In a toy puppy this lever takes the swing from a crank and passes it to the left hind leg and, by a bar, to the front leg. Datum: hip axis at the body's outer seat; z outward, in mm; angles counter-clockwise from rearward, seen from outside, puppy standing.

- Crank: axis 16.5 away at 120°, throw 7, pin 4 across, z −7.1 to −4.6. The lever swings 50°.
- Leg hub: bore 12.6, from its open end at z −4.3 to a floor at z 0.3 with an 8 mm hole. Its flange, 20.8 across, z −4.3 to −2.1, has 24 notches 0.95 deep. A leg forced with about 0.4 N m must slip round and catch again.
- Bar: eye 4.6 across, z −4.3 to −2.3, 15 from the axis at 219°.
- Room: a guard at z −7.0, the body's wall at −2.0.
- A plug that needs an 8 mm hole passes through the hub.
- Loads: 54 N from the crank's pin, 30 N from the bar.
- 100,000 a year, indoors.

The lever needs to be a stiff link, a bearing and a spring, with 5 mm between guard and wall. Acetal suits all three, so it is one moulding: a plate 2.2 mm thick with everything else standing on its outer side.

A hollow spigot, 12.4 mm at its tip, turns in the hub, and its bore of at least 9.2 mm lets the plug through. Two curved pawls, 2 mm thick, run each way from one spoke round the flange, with their noses 75° from it. That length lets them flex, and their noses have 50° flanks, so they ride out of the notches either way. The 0.4 N m is to be tested.

The slot is 4.2 mm wide and leaves 0.4 mm beyond the pin at both ends of its travel. A chamfer on the inner side helps it over the pin.

The pin pushes on an arm that is held only at the hip, so the arm could tip off it. Two skids beside the slot end 0.3 mm under the body's wall and prevent that. The bar's pin ends 0.2 mm under the same wall, so the bar needs no screw here.

The model, in CadQuery:

```python
"""Hip lever left."""

import math
import cadquery as cq

WALL, THIN = 2, 1.5
DRAFT = 0.6
FIT, PLAY, LEAD_IN = 0.1, 0.2, 0.4
PILOT = 1.75
HIP = (77, -4)  # from the shoulder axis
HIP_FACE = 22
LEG_GAP = 0.5
THIGH_WAY = -73
CRANK_R, CRANK_REACH, CRANK_WAY, CRANK_PIN = 7, 16.5, 120, 4
LEG_SWING = 2 * math.degrees(math.asin(CRANK_R / CRANK_REACH))
SLOT_WAY = CRANK_WAY - LEG_SWING / 2  # standing, the crank is at its dead point
HUB_BORE = 12.6
HUB_PLATE = 2.2
FLANGE_Z, HUB_END = -WALL - FIT - HUB_PLATE, LEG_GAP + WALL
LEVER_Z = FLANGE_Z - FIT - PLAY - HUB_PLATE
LEVER, LEVER_PIN, LEVER_DISC, LEVER_BORE = 15, 4.4, 16.6, 9.2
SKID_START, SKID_ASIDE = 19, 3.2  # a rib beside each side of the hip lever's slot: from the hip, and from the slot's middle
RATCHET_R = 10.4
NOTCH_FLANK = 50
PAWL_NOSE = (0.8, 0.5)
PAWL, PAWL_SPAN, PAWL_SPOKE = (10.9, 2, 4.5), 75, 6  # inner radius, thickness and depth; degrees from spoke to nose
ARM_LEVER_WAY = (math.degrees(math.atan2(HIP[1], HIP[0]))
                 + math.degrees(math.acos(2 * LEVER / math.hypot(*HIP))) + LEG_SWING / 2)
THIGH_LEVER_WAY = ARM_LEVER_WAY - LEG_SWING - 180  # the bar crosses over, so that the legs spread and close together
THIGH_PAWLS = 225
THIGH_POST_WAY = THIGH_WAY + 180
BAR_EYE = 8
BAR_Z = (HIP_FACE + FLANGE_Z, HIP_FACE - WALL - FIT - PLAY)  # its eye at the hip


def spot(length, angle):
    return (length * math.cos(math.radians(angle)), length * math.sin(math.radians(angle)))


def facing(way, z):
    """A workplane at height z on the hip's axis, with its x along the direction way."""
    return cq.Workplane("XY", origin=(0, 0, z)).transformed(rotate=(0, 0, way))


def post(d, root, tip):
    """A drafted boss or core pin on the hip's axis from z = root up to z = tip, where it is d across."""
    high = tip - root
    return cq.Workplane(obj=cq.Solid.makeCone(
        d / 2 + high * math.tan(math.radians(DRAFT)), d / 2, high, cq.Vector(0, 0, root)))


def notch(way, deep, floor):
    """The corners of the pawl's nose that lies in a notch of the hub's flange."""
    inner, outer = RATCHET_R - deep, PAWL[0] + PLAY
    half = floor / 2 + (outer - inner) / math.tan(math.radians(NOTCH_FLANK))
    c, s = spot(1, way)
    return [(r * c - side * s, r * s + side * c)
            for r, side in ((inner, -floor / 2), (outer, -half), (outer, half), (inner, floor / 2))]


def lever(pin_way, pawl_way):
    """A disc whose spigot turns in the hub, with the arm for the side bar and two curved pawls on a spoke."""
    inner, thick, deep = PAWL
    reach = PAWL_SPAN + 8
    disc = cq.Workplane("XY", origin=(0, 0, LEVER_Z)).circle(LEVER_DISC / 2).extrude(HUB_PLATE)
    arm = facing(pin_way, LEVER_Z).center(LEVER / 2, 0).slot2D(LEVER + BAR_EYE, BAR_EYE).extrude(HUB_PLATE)
    spoke = (
        facing(pawl_way, LEVER_Z)
        .center(inner / 2 + thick / 4, 0)
        .rect(inner + thick / 2, PAWL_SPOKE)
        .extrude(HUB_PLATE)
    )

    # the pawls
    outline = (
        cq.Sketch()
        .arc(spot(inner + thick, -reach), spot(inner + thick, 0), spot(inner + thick, reach))
        .segment(spot(inner, reach))
        .arc(spot(inner, 0), spot(inner, -reach))
        .close()
        .assemble()
    )
    for side in (1, -1):
        corners = notch(side * PAWL_SPAN, *PAWL_NOSE)
        outline = outline.polygon(corners + corners[:1])
    pawls = facing(pawl_way, LEVER_Z).placeSketch(outline.clean()).extrude(deep, taper=DRAFT)

    spigot = post(HUB_BORE - PLAY, LEVER_Z + HUB_PLATE, LEG_GAP - PLAY - FIT)
    return disc.union(arm).union(spoke).union(pawls).union(spigot)


def make_hip_lever_left():
    """The crank's pin runs in its slotted arm; two skids under the torso's wall keep the arm from tipping off the pin."""
    long, plate = CRANK_REACH + CRANK_R + 0.3, LEVER_Z + HUB_PLATE
    root, tip = LEVER_DISC / 2 - 1.8, CRANK_PIN / 2 + HUB_PLATE
    flank = math.degrees(math.acos((root - tip) / long))
    root_x, root_y = spot(root, flank)
    tip_x, tip_y = spot(tip, flank)
    arm = (
        facing(SLOT_WAY, LEVER_Z)
        .moveTo(root_x, -root_y)
        .lineTo(long + tip_x, -tip_y)
        .threePointArc((long + tip, 0), (long + tip_x, tip_y))
        .lineTo(root_x, root_y)
        .close()
        .extrude(HUB_PLATE)
    )
    pin = (
        facing(THIGH_LEVER_WAY, plate)
        .center(LEVER, 0)
        .circle(LEVER_PIN / 2)
        .extrude(BAR_Z[1] + FIT - HIP_FACE - plate)
    )

    high = PAWL[2] - HUB_PLATE
    grow = high * math.tan(math.radians(DRAFT))
    skids = (
        facing(SLOT_WAY, plate)
        .pushPoints([((SKID_START + long) / 2, side * SKID_ASIDE) for side in (1, -1)])
        .rect(long - SKID_START + 2 * grow, THIN + 2 * grow)
        .extrude(high, taper=DRAFT)
    )

    pilot = facing(THIGH_LEVER_WAY, LEVER_Z).center(LEVER, 0).circle(PILOT / 2).extrude(HUB_PLATE + 1)

    # the slot and its lead-in
    length, width = 2 * (long - CRANK_REACH) + CRANK_PIN + PLAY, CRANK_PIN + PLAY
    slot = facing(SLOT_WAY, LEVER_Z).center(CRANK_REACH, 0).slot2D(length, width).extrude(HUB_PLATE)
    lead_in = (
        facing(SLOT_WAY, LEVER_Z)
        .center(CRANK_REACH, 0)
        .slot2D(length + 2 * LEAD_IN, width + 2 * LEAD_IN)
        .extrude(LEAD_IN, taper=45)
    )

    return (
        lever(THIGH_LEVER_WAY, THIGH_POST_WAY + THIGH_PAWLS)
        .union(arm)
        .union(pin)
        .union(skids)
        .cut(post(LEVER_BORE, LEVER_Z, HUB_END))
        .cut(pilot)
        .cut(slot)
        .cut(lead_in)
    )


result = make_hip_lever_left()
```
